The carriage of a floor-track robot is a steel deck 1,420 mm long and 31.75 mm thick, with its top 330 mm above the floor. Its long sides need closing, so that nobody can put a hand or foot into the guide blocks, which reach down to about 205 mm above the floor. Five M8 threads sit in each long edge of the deck at mid-thickness, 320 mm apart and centred on its length. Floor fittings up to 70 mm high must pass underneath at 1.5 m/s. Somebody may push sideways at the bottom with 1,000 N. We make 400 a year, for use in press shops.

A flat plate hung from the deck's edge closes the side: S235, 12.7 mm thick, plasma-cut, drilled and painted, with no folds or brackets. It is as long as the deck and runs from 105 to 329 mm above the floor. That covers the guide blocks from the side, leaves 35 mm over the floor fittings and keeps the top edge just below the deck.

It does not keep hands and feet out from below. The gap of 105 mm above the floor lets an arm through, and the blocks are only about 120 mm behind the plate and 100 mm above its lower edge. A foot fits under it too, and can be caught against the floor fittings. A deeper plate would not cure this, as the fittings need more than 70 mm. So the track gets a fence round it, with interlocked gates that stop the carriage before anyone can reach it. We ask this of the cell's designer: 2 m high, at most 180 mm open at its foot, and at least 1.2 m from the carriage's path, so that no arm or leg put under it reaches the plate. The robot must not run until fence and gates are in place and working.

Five 9 mm holes match the M8 threads. A 1,000 N push at the bottom bends a 320 mm strip with 1,000 × 209 ÷ (320 × 12.7²/6) = 24 MPa. It pulls the nearest screw with about 1,000 × 193/16 = 12 kN, below an M8's preload. Strength would allow a thinner plate; this one weighs about 32 kg.

The model, in build123d:

```python
"""Skirt, drawn lying flat: x runs along the deck, whose ends are at -1000 and 420, y is the height above the floor, and z goes through the plate."""

import math
from typing import NamedTuple
from build123d import *

X, Y, Z = Vector(1, 0, 0), Vector(0, 1, 0), Vector(0, 0, 1)
ORIGIN = Vector(0, 0, 0)
DECK = 330  # floor to the top of the carriage
REAMER_SHORT = 1  # a reamer stops so far short of the drill
CLEARANCE = {3: 3.4, 4: 4.5, 5: 5.5, 6: 6.6, 8: 9, 10: 11, 12: 13.5, 16: 17.5, 20: 22, 24: 25}
COUNTERBORE = {5: 10, 6: 11, 8: 15, 10: 18, 12: 20, 16: 26}


def facing(at, up):
    """The plane through a point that looks along up."""
    return Plane(at, x_dir=Y if abs(up.X) > 0.9 else X, z_dir=up)


def grid(xs, ys, zs):
    return [Vector(x, y, z) for x in xs for y in ys for z in zs]


def spaced(count, pitch, middle=0):
    return [middle + pitch * (k - (count - 1) / 2) for k in range(count)]


def polygon(points):
    with BuildSketch(mode=Mode.PRIVATE) as sketch:
        turn = sum(a[0] * b[1] - a[1] * b[0] for a, b in zip(points, [*points[1:], points[0]]))
        Polygon(*(points if turn > 0 else points[::-1]), align=None)
    return sketch.sketch


def oval(circles):
    """The outline of a band drawn tight round circles (x, y, r)."""
    mx, my = (sum(c[i] for c in circles) / len(circles) for i in (0, 1))
    circles = sorted(circles, key=lambda c: math.atan2(c[1] - my, c[0] - mx))
    on = lambda c, a: (c[0] + c[2] * math.cos(a), c[1] + c[2] * math.sin(a))
    with BuildSketch(mode=Mode.PRIVATE) as sketch:
        if len(circles) == 1:
            with Locations(circles[0][:2]):
                Circle(circles[0][2])
        else:
            pairs = list(zip(circles, circles[1:] + circles[:1]))
            leave = [math.atan2(b[1] - a[1], b[0] - a[0]) - math.acos((a[2] - b[2]) / math.dist(a[:2], b[:2])) for a, b in pairs]
            with BuildLine():
                for k, (a, b) in enumerate(pairs):
                    ThreePointArc(on(a, leave[k - 1]), on(a, leave[k - 1] + (leave[k] - leave[k - 1]) % math.tau / 2), on(a, leave[k]))
                    Line(on(a, leave[k]), on(b, leave[k]))
            make_face()
    return sketch.sketch


def corners(x0, x1, y0, y1, r):
    """The four corner circles of a rounded rectangle."""
    return [(x, y, r) for x in (x0 + r, x1 - r) for y in (y0 + r, y1 - r)]


def spun(points, at=ORIGIN, up=Z, mode=Mode.ADD, blend=None):
    """A profile (r, z) revolved about up; blend rounds the corners {index: radius}."""
    with BuildSketch(mode=Mode.PRIVATE) as sketch:
        add(polygon(points))
        for k, radius in (blend or {}).items():
            fillet(sketch.vertices().sort_by_distance((*points[k], 0))[0], radius)
    revolve(facing(at, up).location * (Plane.XZ * sketch.sketch), Axis(at, up), mode=mode)


class Holes(NamedTuple):
    """Drilled holes with their mouths at points; thread is (size, depth), sink is a counterbore (diameter, depth)."""

    up: Vector
    points: list
    d: float
    deep: float
    thread: tuple = None
    sink: tuple = None
    ream: bool = False
    countersink: float = 0

    @property
    def drill(self):
        return round(self.d - (0.5 if self.d > 13 else 0.2) * self.ream, 2)

    def tools(self):
        wide, shallow = self.thread or self.sink or (self.d, (self.deep - REAMER_SHORT) * self.ream)
        r = self.drill / 2
        mouth = [(wide / 2, 0), (wide / 2, -shallow), (r, -shallow)] if shallow else [(r, 0)]
        if self.countersink:
            mouth = [(self.countersink / 2, 0), (r, r - self.countersink / 2)]
        with BuildPart(mode=Mode.PRIVATE) as tool:
            spun([(0, 0), *mouth, (r, -self.deep), (0, -self.deep - 0.6 * r)])
        return [facing(p, self.up).location * tool.solid() for p in self.points]


def clear(up, points, size, thick, sunk=0):
    return Holes(up, points, CLEARANCE[size], thick + 0.5, sink=(COUNTERBORE[size], sunk) if sunk else None)


def machine(cuts):
    if cuts:
        add([tool for cut in cuts for tool in cut.tools()], mode=Mode.SUBTRACT)


class Plate(NamedTuple):
    """A flat piece on z = 0: an outline of circles (x, y, r) or corners (x, y), windows cut with it, and machined features."""

    thick: float
    outline: list
    windows: list = ()
    cuts: list = ()
    edge: float = 0  # radius of the top edge

    def blank(self):
        with BuildPart() as part:
            extrude(oval(self.outline) if len(self.outline[0]) == 3 else polygon(self.outline), self.thick, dir=Z)
            if self.edge:
                fillet(part.edges().group_by(Axis.Z)[-1], self.edge)
            for window in self.windows:
                extrude(oval(window), self.thick, dir=Z, mode=Mode.SUBTRACT)
        return part.part


DECK_THICK = 31.75
DECK_ENDS = (-1000, 420)
SKIRT_XS = spaced(5, 320, sum(DECK_ENDS) / 2)
# It covers the guide blocks from the side only; the cell's fence keeps people from the gap below
SKIRT = Plate(12.7, corners(*DECK_ENDS, 105, DECK - 1, 4), cuts=[clear(Z, grid(SKIRT_XS, [DECK - DECK_THICK / 2], [12.7]), 8, 12.7)])
blank = SKIRT.blank()
cuts = SKIRT.cuts

with BuildPart() as part:
    add(blank, clean=False)
    machine(cuts)

result = part.part
```
